- Holds at least 0.65 L of dirt (0.65 kg) beside its filter; the owner should see when it is full.
- Axes (mm): x left, y aft, z up from the floor under the robot's middle.
- Well: x ±88, y -5 to 88.5, rear corners cut from (85, 68) to (64, 86.5); floor at z 11.5. On the floor two stops, 2.5 high, stand at |x| 85.6 to 87.2, y 15 to 50, and centre the bin's foot. Above z 74 it widens to y 93 at |x| 37 to 51, and above z 48 to y -12 at |x| under 23.
- Foam gaskets: inlet 70 x 14 at z 34, from y -5.3; outlet 44 x 15 at z 34.5, from y 88.8. Each is 4 thick, pressed to about 2.8. No finger may pass the outlet. A rubber flap, 76 wide and 0.5 thick, is glued to the front wall's inside at z 43 to 49; it hangs over the inlet and keeps the dirt in.
- Cover: seals on the rim at z 77.5; 2 mm hinge pins at y 90.1, z 79.55, |x| 38 to 50; latch windows 8.6 wide at x ±14, lower edge z 61.95, in a plate whose faces at that height are at y -5.5 and -4.2. Lifting pulls 6 N there, and 18 N when the bin is snatched up.
- Filter: 108 x 64 x 15.5 with side keys, upright against 1 mm of pressed seal on the rear wall.
- Suction 1.2 kPa. 60,000 a year.

Seeing the dirt settles the material: clear ABS, moulded with 2 mm walls. Suction loads the front wall with 1.2 kPa x 0.168 m x 0.064 m = 13 N, which these walls carry.

The tub fills the well to within about 3 mm, 172 mm wide and 66 high. Its foot goes between the floor's stops with about 0.3 mm on each side. Ahead of and beside the filter's place that leaves about 0.76 L for dirt. The walls lean 0.6 degrees for the mould, and a 1.2 mm chamfer round the foot leads the bin down between the two gaskets without tearing them.

The outlet is five slots, each 7.6 mm wide, with 1.5 mm bars between. Two rails 30 mm high and a low rib on the floor hold the filter upright and against its seal. Turned back to front, its keys land on the rails and it won't go in.

Two barbs in front, flat below and sloped above, catch the cover's latch by about 0.8 mm. Two knuckles behind take the hinge pins. A small outward rim stiffens the sealing edge.

CAD program (build123d, mm):

```python
"""Bin."""

import math
from build123d import *

SIDES = (1, -1)  # left, right
DRAFT = 0.6
WALL, THIN = 2.5, 2.0
FLOOR_Z = 9
INSIDE_Z = FLOOR_Z + WALL
INLET = (70, 14)
INLET_Z = 34
BIN_CORNERS, BIN_CORNER_R, BIN_RIM_Z = ((80, 3), (80, 62), (59, 80.5)), 6, 77.5
BIN_FRONT_Y, BIN_REAR_Y = BIN_CORNERS[0][1] - BIN_CORNER_R, BIN_CORNERS[2][1] + BIN_CORNER_R
FILTER_SIZE = (108, 64)
FILTER_DEPTH = 15.5
RAIL_HEIGHT = 30
SEAL_GAP = 1.05
BIN_COVER_Z = BIN_RIM_Z + SEAL_GAP
BIN_CATCH_X = 14
BIN_CATCH_Z = 62
KNUCKLE_X = (38, 45, 50.3)
KNUCKLE_Y = BIN_REAR_Y + 3.6
KNUCKLE_Z = BIN_COVER_Z + THIN / 2
KNUCKLE_R = 2.35
OUTLET = (44, 15)
OUTLET_Z = 34.5
CUT = Mode.SUBTRACT
TO_REAR = Location(Plane((0, 0, 0), x_dir=(-1, 0, 0), z_dir=(0, 1, 0)))  # local z along +y, local y up
TO_LEFT = Location(Plane.YZ)  # local z along +x, local y up


def polar(r, angle):
    return r * math.cos(math.radians(angle)), r * math.sin(math.radians(angle))


def lean(height):
    """How far a drafted wall leans over that height."""
    return height * math.tan(math.radians(DRAFT))


def outline(*corners):
    """A corner's third number is its radius."""
    with BuildSketch() as sketch:
        Polygon(*[corner[:2] for corner in corners], align=None)
        for x, y, radius in (corner for corner in corners if len(corner) > 2):
            fillet(sketch.vertices().sort_by_distance((x, y))[0], radius)
    face = sketch.face()
    return face if face.normal_at().Z > 0 else -face


def hull(*circles):
    """The outline round circles (x, y, r), given anticlockwise."""
    pairs = list(zip(circles, circles[1:] + circles[:1]))
    normals = [math.degrees(math.atan2(b[1] - a[1], b[0] - a[0]) - math.acos((a[2] - b[2]) / math.dist(a[:2], b[:2]))) for a, b in pairs]
    on = lambda c, angle: Vector(c[0], c[1]) + Vector(polar(c[2], angle))
    edges = []
    for k, (a, b) in enumerate(pairs):
        middle = normals[k - 1] + (normals[k] - normals[k - 1]) % 360 / 2
        edges += [Edge.make_three_point_arc(on(a, normals[k - 1]), on(a, middle), on(a, normals[k])), Edge.make_line(on(a, normals[k]), on(b, normals[k]))]
    return Face(Wire(edges))


def rectangle(x0, x1, y0, y1, r=0):
    (x0, x1), (y0, y1) = sorted((x0, x1)), sorted((y0, y1))
    if r:
        return hull((x1 - r, y0 + r, r), (x1 - r, y1 - r, r), (x0 + r, y1 - r, r), (x0 + r, y0 + r, r))
    return outline((x0, y0), (x1, y0), (x1, y1), (x0, y1))


def centred(size, x=0, y=0, grow=0):
    return x - size[0] / 2 - grow, x + size[0] / 2 + grow, y - size[1] / 2 - grow, y + size[1] / 2 + grow


def prism(face, z0, z1, draft=DRAFT):
    """The outline at z0, narrowing toward z1."""
    rise = (0, 0, abs(z1 - z0))
    solid = Solid.extrude_taper(face, rise, draft) if draft else Solid.extrude(face, rise)
    return Pos(0, 0, z0) * (solid if z1 > z0 else solid.mirror(Plane.XY))


def block(x0, x1, y0, y1, z0, z1, r=0, draft=DRAFT):
    return prism(rectangle(x0, x1, y0, y1, r), z0, z1, draft)


def box(x0, x1, y0, y1, z0, z1, r=0):
    return block(x0, x1, y0, y1, z0, z1, r, 0)


def rod(x, y, z0, z1, d):
    return Solid.make_cylinder(d / 2, abs(z1 - z0), Plane((x, y, min(z0, z1))))


def across(face, x0, x1):
    """A side view (y, z) drawn from x0 to x1."""
    return TO_LEFT * prism(face, x0, x1, 0)


def arch(y, z, r, z0):
    """A side view: a half circle on legs that spread down to z0."""
    spread = math.radians(1)
    dy, dz = r * math.cos(spread), r * math.sin(spread)
    foot = dy + (z + dz - z0) * math.tan(spread)
    with BuildSketch() as sketch:
        with BuildLine():
            ThreePointArc((y + dy, z + dz), (y, z + r), (y - dy, z + dz))
            Polyline((y - dy, z + dz), (y - foot, z0), (y + foot, z0), (y + dy, z + dz))
        make_face()
    return sketch.face()


def cut(*solids):
    add(list(solids), mode=CUT)


def bin_outline(grow=0):
    corners = [*BIN_CORNERS, *[(-x, y) for x, y in BIN_CORNERS[::-1]]]
    return hull(*[(x, y, BIN_CORNER_R + grow) for x, y in corners])


def bin_room():
    return prism(bin_outline(-THIN), BIN_RIM_Z, INSIDE_Z + THIN)


def filter_front(z):
    """Where the filter frame's front face lies at that height, with its seal pressed."""
    return BIN_REAR_Y - THIN - lean(BIN_RIM_Z - z) - SEAL_GAP - FILTER_DEPTH - 0.05


def filter_rails():
    """They keep the filter upright while the bin is tipped; turned back to front, its keys land on them."""
    floor, play = INSIDE_Z + THIN, lean(RAIL_HEIGHT)
    half, front = FILTER_SIZE[0] / 2 + 0.2, filter_front(floor)
    slot = block(-half - play, half + play, front - play, front + 20, floor + RAIL_HEIGHT, floor)
    return [block(s * (half - 4), s * (half + THIN), front - THIN, front + 10, floor, floor + RAIL_HEIGHT).cut(slot) for s in SIDES]


def filter_fence(root, tip):
    """A rib round three sides of the filter frame, with a lead-in: it presses the frame onto its seal."""
    half, front = FILTER_SIZE[0] / 2 + 0.2, filter_front(root)
    lead_in = block(-half - 0.7, half + 0.7, front - 0.7, front + 20, tip, tip + math.copysign(1.2, root - tip), draft=35)
    return box(-half - 1.8, half + 1.8, front - 1.8, front + 12, root, tip).cut(box(-half, half, front, front + 20, root, tip), lead_in)


def grille(y0, y1, draft):
    """The outlet's five slots, too narrow for a finger."""
    slot = (OUTLET[0] - 4 * 1.5) / 5
    return [TO_REAR * block(*centred((slot, OUTLET[1]), k * (slot + 1.5), OUTLET_Z), y0, y1, 1.5, draft) for k in range(-2, 3)]


with BuildPart() as part:
    add([prism(bin_outline(), BIN_RIM_Z, INSIDE_Z), prism(bin_outline(1), BIN_RIM_Z, BIN_RIM_Z - THIN, 0)])
    chamfer(part.faces().sort_by(Axis.Z)[0].edges(), 1.2)  # it leads the bin in between the gaskets
    cut(bin_room())
    add([filter_fence(INSIDE_Z + THIN, INSIDE_Z + THIN + 3), *filter_rails()])
    # Two barbs for the cover's thumb latch in front, and two knuckles for its hinge behind
    y, z, rim = BIN_FRONT_Y, BIN_CATCH_Z, BIN_RIM_Z - THIN
    for s in SIDES:
        add(across(outline((y + 0.5, z), (y - 2, z), (y - 2, z + 0.6), (y + 0.5, z + 4.6)), s * BIN_CATCH_X - 4, s * BIN_CATCH_X + 4))
        x0, x1 = sorted(s * x for x in KNUCKLE_X[:2])
        add(across(arch(KNUCKLE_Y, KNUCKLE_Z, KNUCKLE_R, rim), x0 - 1, x1 + 1).intersect(block(x0, x1, 0, 99, rim, 99)).solid())
        add(box(x0 + 0.1, x1 - 0.1, BIN_REAR_Y, KNUCKLE_Y - 1, rim, BIN_RIM_Z - 0.3))
        cut(TO_LEFT * rod(KNUCKLE_Y, KNUCKLE_Z, x0 - 1, x1 + 1, 2.15))
    cut(TO_REAR * box(*centred(INLET, 0, INLET_Z), BIN_FRONT_Y - 1, BIN_FRONT_Y + 4, 2))
    cut(*grille(BIN_REAR_Y - 4, BIN_REAR_Y + 1, 0))

result = part.part
```
